- Carries a 136 kg battery and an oil tank of about 45 kg, side by side, at the back of a truck's standing well.
- Datum: x rearward from the load axle, y from the centreline, z from the ground.
- Rests on two sills with tops at z = 341, from y = 385 to 461 on each side. They have M10 threads at x = 995 and 1,205, y = ±423.
- Between the sills a cross member, x = 1,062 to 1,081, also reaches up to z = 341, with gaps in its top edge.
- Its top must be level with the floor panel at z = 360, which ends at x = 965. A bulkhead stands at x = 1,235.
- Under the bulkhead the drive unit's gearbox swings forward as it steers, to x = 1,187 at the centreline, from z = 350 to 395. Ahead of x = 1,235 it stays within 125 mm of the centreline.
- The battery covers x = 975 to 1,180 and y = −415 to 204, and slides in from −y.
- Its catch needs two M8 threads at x = 1,033 and 1,123, y = −445.
- The tank needs four M8 threads at x = 1,008 and 1,148, y = 224 and 456.
- Hoses and leads come down behind the battery, within 350 mm of the centreline.
- Weight this far back helps the truck. 200 a year.

From sill top to floor level is 19 mm, so a single 19 mm plate fills the step with no packing or frame. S235 is enough. Even without the cross member's help, the 180 kg on a strip 215 mm wide, spanning about 770 mm, would bend it to roughly 13 MPa. A thinner plate on ribs would carry the load too, but it would cost welding and lose useful weight at the rear.

The thickness also gives the M8 screws full threads, so nobody has to hold a nut underneath. The four M10 screws are countersunk and leave the top flat for the battery to slide over.

The rear edge is cut back to x = 1,182 between y = ±355. That opens a slot 53 mm deep for the hoses and leads, while an ear at each end still reaches the rear screws. The same edge clears the swinging gearbox by 5 mm, so it must not move rearward, and the hoses and leads must pass through the slot more than 125 mm from the centreline. The plate is laser-cut and the holes are drilled in a jig.

CAD program (CadQuery, mm):

```python
"""Battery shelf."""

import cadquery as cq

T19 = 19.05
T76 = 76.2
FLOOR_Z = 360
REAR_X = 1235
LEG_Y = 366
LEG_OUT = LEG_Y + T19
SILL_Z = FLOOR_Z - T19
SILL_Y = LEG_OUT + T76
DUCT_Y = 210
DUCT_W = 110
BATTERY_X = 975
BATTERY_END = 1180
BATTERY_YS = (-415, 204)
CATCH_X = 1078
TANK_Y = 340
TANK_W = 200
TANK_X = CATCH_X
SIDES = (-1, 1)
PASS = {3: 3.4, 4: 4.5, 5: 5.5, 6: 6.6, 8: 9, 10: 11, 12: 13.5, 16: 17.5}


def both_sides(*corners):
    """Corners of an outline that is symmetric about v = 0, from those of its upper half."""
    return [*corners, *[(u, -v) for u, v in corners[::-1]]]


FLOOR_XS, FLOOR_Y, FLOOR_END = (510, 720, 930, 995, 1205), LEG_OUT + T76 / 2, BATTERY_X - 8
FLOOR_SCREWS = [(x, s * FLOOR_Y) for s in SIDES for x in FLOOR_XS]
TANK_HOLES = [(TANK_X + x, TANK_Y + y) for x in (-70, 70) for y in (-TANK_W / 2 - 16, TANK_W / 2 + 16)]
CATCH_FOOT = [(CATCH_X + x, BATTERY_YS[0] - 30) for x in (-45, 45)]

notch = DUCT_Y + DUCT_W / 2 + 90
part = (
    cq.Workplane("XY", origin=(0, 0, SILL_Z))
    .polyline(both_sides((FLOOR_END, SILL_Y + 8), (REAR_X - 2, SILL_Y + 8), (REAR_X - 2, notch), (BATTERY_END + 2, notch)))
    .close()
    .extrude(T19)
)
part = part.edges("|Z and (not (<X or >X))").fillet(12)
part = part.edges("|Z and (<X or >X)").fillet(6)

part = (
    part.faces(">Z")
    .workplane(origin=(0, 0, FLOOR_Z))
    # countersinks of ISO 10642
    .pushPoints([p for p in FLOOR_SCREWS if p[0] > FLOOR_END])
    .cskHole(PASS[10], 2.24 * 10, 90)
    .pushPoints(CATCH_FOOT + TANK_HOLES)
    .hole(8)
)

result = part
```
